Beside the cold plate of a Peltier chiller there is an open slot on each long side, through which damp air would reach cold metal. We need a seal for it, two a unit and 4,000 a year.

The slot lies between two heat sinks 248 mm long, which are bolted up 20 mm apart. Each sink is faced with a foam sheet, 6 mm thick when free, reaching 45 mm from the plate's centre line. The plate's own edge is at 25 mm. M4 clamp bolts stand at 30 mm, the last one 117.5 mm above mid-length.

A small thermostat sits on each of the plate's two long edges, 94 mm above mid-length. Its two AWG24 leads must come out sideways through the seal near there. The plate can be as cold as 5 °C in a room at 35 °C.

The seal must stay pressed against the foam on both sinks, so I make it thicker than the space left for it. At 16 mm across the slot, the free stack is 6 + 16 + 6 = 28 mm, and the bolts close it to 20 mm, a squeeze of 29%. Closed-cell EPDM foam keeps its spring and takes up no water.

The strip is cut from 12 mm sheet and stands on edge. The bolts' outer sides are at 32 mm and the facing foam ends at 45 mm, so 12 mm fits between with 1 mm clear of the bolts. Its length is the sinks' full 248 mm.

A 6 mm hole, 107 mm from mid-length, lets the thermostat's leads out between the thermostat and the last bolt. It runs through the sheet's thickness, so the steel-rule die cuts it in the same stroke. Neutral silicone closes it round the wires. The same strip fits either side of the plate.

The part in CadQuery (millimetres):

```python
"""Foam strip. Its -Y end points up in the chiller."""

import cadquery as cq

SINK_H = 248
PLATE_T = 12
FOAM_PRESS = 2
CUTOUT_HOLE = 6
CUTOUT_HOLE_Z = 107

result = (
    cq.Workplane("XY")
    .box(PLATE_T + 2 * FOAM_PRESS, SINK_H, PLATE_T, centered=(True, True, False))
    .edges("|Z")
    .fillet(1)
    .faces(">Z")
    .workplane(origin=(0, 0, 0))
    .center(0, -CUTOUT_HOLE_Z)  # a cut-out's leads leave here, under the top bolt; sealed with neutral silicone
    .hole(CUTOUT_HOLE)
)
```
